A ball screw of 15 mm diameter slides up through a hollow motor shaft, and its greasy end must not touch cables or fingers. Please design the guard round it.

It sits on the shaft's end, a plain seat of 17.96 mm diameter and 6.5 mm length above a shoulder, and turns with the shaft at up to 6,700 rpm. Measured from that shoulder, the screw's end rises to 61.5 mm. A push-in plug closes the far end; its lip reaches 6 mm inside and leaves a 15 mm opening, so the screw must stop short of it. The guard carries no load but its own spin. Twelve are needed a year, for indoor use.

At 6,700 rpm the guard should be light and round, which drawn tube already is. A stock size of 20 mm with a 1 mm wall has an 18 mm bore. That slips over the 17.96 mm seat with 0.04 mm of play, right for a bonded joint, and leaves 1.5 mm all round the screw. Drawn tube holds its bore only to about 0.1 mm, though, so try each piece on the seat. Ream a tight one to 18 mm over the lowest 7 mm; a loose one may have 0.14 mm of play and needs a gap-filling retaining compound.

The length follows from the stroke: 61.5 mm for the screw and 6 mm for the plug's lip make 67.5 mm. I cut it at 72 mm, so 4.5 mm remain at the top of the stroke.

Aluminium 6061-T6 brings it to about 12 g. Sawing to length and, where needed, that touch of the reamer are the only shaping; there are no cross holes or flats to put it out of balance.

The model, in CadQuery:

```python
"""Guard tube."""

import cadquery as cq

GUARD_L = 72

result = cq.Workplane("XY").circle(20 / 2).circle(18 / 2).extrude(GUARD_L)
```
